Inside a restaurant robot, a main board and a computer lie side by side on a deck, and soup or water may run down from above. They need a roof. Taking the deck's centre as datum, the board covers x from 67 to 157 mm and y ±65 mm; the computer covers x from −154 to −70 mm and y ±60 mm. Four posts, 110 mm tall with M4 threads in their tops, stand at x ±150, y ±85 mm. Two cable ways with a 34 mm bore go down through the deck at x 0, y ±95 mm; live relay terminals lie under the rear one.

A column with a 110 mm square foot is lowered through the middle after the roof is on, and cable looms climb beside it. The surrounding shell leaves about 195 mm each way from the centre. The roof bears only its own weight. 120 a year.

A flat sheet is enough, since the posts already set the height. I rout it from 3 mm black ABS, which doesn't conduct if a lead or tool touches it and needs no tooling. A laser would melt the edges and give off poisonous fumes, hydrogen cyanide among them.

The sheet measures 340 × 240 mm. It reaches at least 13 mm past the electronics at the sides and 55 mm at front and back. The opening is 120 mm square, which gives the column's foot 5 mm all round and leaves room for the looms once the slimmer column stands in it. Its edge still laps the board by 7 mm and the computer by 10 mm, so drops from the edge fall between them.

The cable ways set the front and back edges. They reach y ±112 mm, so a sheet 200 mm deep would leave 12 mm of each uncovered, and drops from its back edge could fall through onto the relay. At 240 mm the edges lie at y ±120 mm, 8 mm past the cable ways. The shell is squarish in plan, and the sheet's corners clear it by over 10 mm.

The four screw holes are 5.5 mm for M4 screws. A 110 mm post that leans by 0.3 degrees is off by 0.6 mm at its top, and the holes take that up.

CAD program (CadQuery, mm):

```python
"""Drip cover. A roof over the main board and the computer. The column's flange and the looms pass through its middle."""

import cadquery as cq

COVER_T = 3
ROOF = (340, 240)  # front and back, it reaches past the deck's cable ways
ROOF_OPENING = 120
ROOF_POST_AT = (150, 85)
CLEAR = {3: 3.4, 4: 4.5, 5: 5.5, 6: 6.6, 8: 9}  # ISO 273, medium


def corners(x, y, at=(0, 0)):
    return [(at[0] + i * x, at[1] + j * y) for j in (-1, 1) for i in (-1, 1)]


ROOF_POSTS = corners(*ROOF_POST_AT)

opening = (
    cq.Workplane("XY")
    .rect(ROOF_OPENING, ROOF_OPENING)
    .extrude(COVER_T)
    .edges("|Z")
    .fillet(10)
)

result = (
    cq.Workplane("XY")
    .rect(*ROOF)
    .extrude(COVER_T)
    .edges("|Z")
    .fillet(20)
    .cut(opening)
    .pushPoints(ROOF_POSTS)
    .circle(CLEAR[5] / 2)
    .cutBlind(COVER_T)
)
```
